- Job: hold down and support the middle of a bay cover's long edge on a transfer cart.
- The cover is a 4 mm steel sheet of about 41 kg with a 9 mm hole. Its underside is level with the top edge of the upright wall that the tab stands on.
- The hole's centre is 20 mm from that wall's face. An M8 × 12 button-head screw goes in from above.
- Load: a person stepping on the edge, 1 kN at the screw.
- There is free space below, but hands and cables pass there when batteries are changed. The tab may reach up to 40 mm from the wall and be up to 50 mm wide. At two of the four places a battery frame is lowered past it, with a notch 56 mm wide that ends 43 mm from the wall; at a third the control box's lid, whose edge is 42 mm from the wall, lifts out past it.
- The cover comes off for service, always from above.
- 160 a year, four per cart. Dusty, dry hall.

Nobody can hold a nut under a closed cover, so the tab has to carry the thread itself. At 8 mm thick it gives the M8 screw 8 mm of thread: the 12 mm screw less the 4 mm cover.

I make it a flat piece of S355, 50 × 40, laser-cut, tapped in a jig and welded by its 50 mm edge to the wall, flush with the top. The hole is in the middle, 20 from the weld.

A person on the edge bends it with 1,000 N × 20 mm. The section is 50 × 8² / 6 = 533 mm³, so the stress at the weld is about 38 MPa. No gusset is needed.

The two free corners are rounded to 10 mm, because hands and cables pass them. The tab is symmetrical and fits any of its four places.

The model, in CadQuery:

```python
"""Cover tab."""

import cadquery as cq

SKIN = 8
TAB_HOLE = 20


def make_cover_tab():
    return (
        cq.Workplane("XY")
        .box(50, 40, SKIN, centered=(True, False, False))
        .edges("|Z and >Y")
        .fillet(10)
        .cut(cq.Workplane("XY").center(0, TAB_HOLE).circle(8 / 2).extrude(SKIN))
    )


result = make_cover_tab()
```
